Thin steel plates of a toy gearbox need a bearing for each end of their four shafts: eight in a toy, 400,000 a year. The plate is 0.8 mm thick with a 3.1 mm hole, and the steel shaft is 2 mm across. Hubs that locate the shafts endways run 0.5 mm from the plate's face, some inside the gearbox and some outside. At one end of the fastest shaft, a spacer 2.2 mm inside and 4 mm outside runs against the bearing's inner end instead, 0.3 mm from the plate, and so sets the mesh of a gear. The fastest shaft turns at 1,200 rpm with about 2 N from its gear; on a slower one, a stall can bring some 20 N just outside the plate. There is grease, and the rooms are dry. During assembly the second plate is lowered over four upright shafts at once.

A shaft running straight in 0.8 mm of steel would have a short bearing with a sheared edge. A brass eyelet 1.4 mm long gives 1.0 mm of straight bore and a better pair of metals. Even if one end took the whole 2 N, the pressure would be 2 / (2 × 1.0) = 1.0 MPa, at 0.13 m/s. That is light for greased brass, and so is 20 / (2 × 1.0) = 10 MPa on a shaft that has stalled.

At 400,000 a year, heading from wire wastes far less brass than turning. The piece starts as a flanged cup, which is then pierced to 2.1 mm, for 0.1 mm of play.

The body is 3 mm across. Its flange, 4.2 mm across and 0.3 mm thick, lies on the plate's outer face, and leaves a hub on that side 0.2 mm of end play. The tail is rolled over on the inner face to the same thickness and diameter, so no other fastener is needed. Its face is flat from 2.9 to 3.8 mm across, and takes the spacer. Rolling leaves a rounded mouth there, which leads the shaft in when the second plate comes down.

The model, in build123d:

```python
"""Bearing eyelet. A brass bush; z = 0 is the plate's outer face, and its tail is rolled over on the inner one, to a bell mouth that leads the shaft in."""

import math
from build123d import *

PLATE = 0.8  # gearbox steel
RIVET_D = 3.0
BEARING_D = 2.1
EYELET_D = 4.2
EYELET_H = 0.3


def rounded(points):
    """A face through corners (u, v, radius)."""
    face = Face(Wire.make_polygon([p[:2] for p in points]))
    for u, v, *radius in points:
        if radius and radius[0] > 0:
            face = face.fillet_2d(radius[0], [min(face.vertices(), key=lambda c: math.hypot(c.X - u, c.Y - v))])
    return face if face.normal_at().Z > 0 else -face


def turned(points):
    """A body of revolution about z from corners (radius, z, rounding)."""
    return Solid.revolve(Plane.XZ * rounded(points), 360, Axis.Z)


folded = True

bore, tube, rim = BEARING_D / 2, RIVET_D / 2, EYELET_D / 2
tail = [(rim, -PLATE), (rim, -PLATE - EYELET_H, 0.2), (bore, -PLATE - EYELET_H, 0.4)] if folded else [(tube, -PLATE - 0.78), (bore, -PLATE - 0.78)]
with BuildPart() as eyelet:
    add(turned([(bore, EYELET_H), (rim, EYELET_H, 0.2), (rim, 0), (tube, 0), *[(tube, -PLATE)] * folded, *tail]))

result = eyelet.part
```
